Fixed centre of a drone's rotor motor: it carries the bearings and the wound stator, and bolts to the arm. Heights are from the arm's seat, on the motor's axis.

- Arm: two M2.5 screws from below, at x = ±9.5, reach 3.6 mm above the seat.
- Two ball bearings 4 × 9 × 4: the lower starts at 0, the upper ends at 15.5. Their outer rings must not creep.
- Stator: bore 11.04, from 6 to 12.6; its coils hang 1.5 lower.
- The motor's leads pass down at y = −9.5 in a soft sleeve of 5.46 outside.
- The spinning ring, Ø29, begins at 5.4; the cap's underside is at 16.5.
- 0.19 N m of torque, 12 N of upward thrust, up to 14,000 rpm.
- Rain gets in.
- 6,000 a year.

Everything here is round about one axis, so I turn it from 6061-T6 bar and drill the three holes in a jig. Aluminium also leads the coils' heat into the flange.

The tube is Ø11, as the stator's bore demands, which leaves 1 mm of wall round the bearings. Their seats are 8.994 mm, a press of 0.006. Between them the bore narrows to 8 mm and gives each outer ring a shoulder. The press alone doesn't stop creep. A 9 mm ring may be 0.008 under size, and is then 0.002 loose; and aluminium outgrows steel by about 0.0001 mm per kelvin on this diameter, so 60 K of warming takes up even the full 0.006. So I also bond both outer rings into their degreased seats with retaining compound. It goes on as a thin film round the ring, not in the seat: the excess is then scraped off at the seat's mouth and wiped away, and none is pushed inward to the balls. Worn bearings are replaced together with the base and its stator.

The flange is Ø28 and 4 mm thick, enough for the 3.6 mm of screw, and stays 1.4 mm below the spinning ring. A Ø12.6 step lifts the stator to 6 mm, so its coils clear the flange by 0.5. The stator is bonded on: 0.19 N m is 35 N at the tube's surface, spread over 228 mm², or 0.15 MPa.

A 5.5 mm hole takes the leads' sleeve. The part is anodised against rain, with its seats masked to keep their size.

The part in FreeCAD (millimetres):

```python
"""Motor base. The arm's seat lies at z = 34, so heights here are 34 more than in the brief."""

import FreeCAD as App
import Part
from FreeCAD import Vector

SEAM = 34  # the arm's seat
POD_SCREW = 9.5
BASE_D = 28
BASE_TOP = 38
TUBE_D = 11
TUBE_TOP = 49.5
STACK_Z = (40, 46.6)
BEARING = (4, 9, 4)
PRESS = 0.006  # the outer rings are also bonded in, with retaining compound
LEAD_HOLE = (5.5, -9.5)


def turned(profile):
    """The solid of revolution about z of a polygon of (r, z)."""
    points = [Vector(r, 0, z) for r, z in profile]
    face = Part.Face(Part.makePolygon(points + points[:1]))
    return face.revolve(Vector(0, 0, 0), Vector(0, 0, 1), 360)


def base_profile(d, z0, flange_top, seat_top, top, bearing, recess=0):
    """A motor's base: flange, stator seat and bearing tube, as (r, z)."""
    bore, tube, width = (bearing[1] - PRESS) / 2, TUBE_D / 2, bearing[2]
    seat = [(tube + 0.8, flange_top), (tube + 0.8, seat_top), (tube, seat_top)]
    outside = [(d / 2 - 0.3, z0), (d / 2, z0 + 0.3), (d / 2, flange_top), *seat, (tube, top - 0.3), (tube - 0.3, top)]
    inside = [(bore + 0.2, top), (bore, top - 0.2), (bore, top - width), (BEARING_STOP / 2, top - width), (BEARING_STOP / 2, z0 + recess + width), (bore, z0 + recess + width), (bore, z0 + 0.2), (bore + 0.2, z0)]
    return outside + inside


def hole(d, x, y):
    """The cutter of a hole through the flange."""
    return Part.makeCylinder(d / 2, BASE_TOP - SEAM + 2, Vector(x, y, SEAM - 1))


BEARING_STOP = 8
MOTOR_BASE = base_profile(BASE_D, SEAM, BASE_TOP, STACK_Z[0], TUBE_TOP, BEARING)

holes = [hole(2.5, x, 0) for x in (POD_SCREW, -POD_SCREW)]  # M2.5
holes.append(hole(LEAD_HOLE[0], 0, LEAD_HOLE[1]))

result = turned(MOTOR_BASE).cut(holes)
Part.show(result)
```
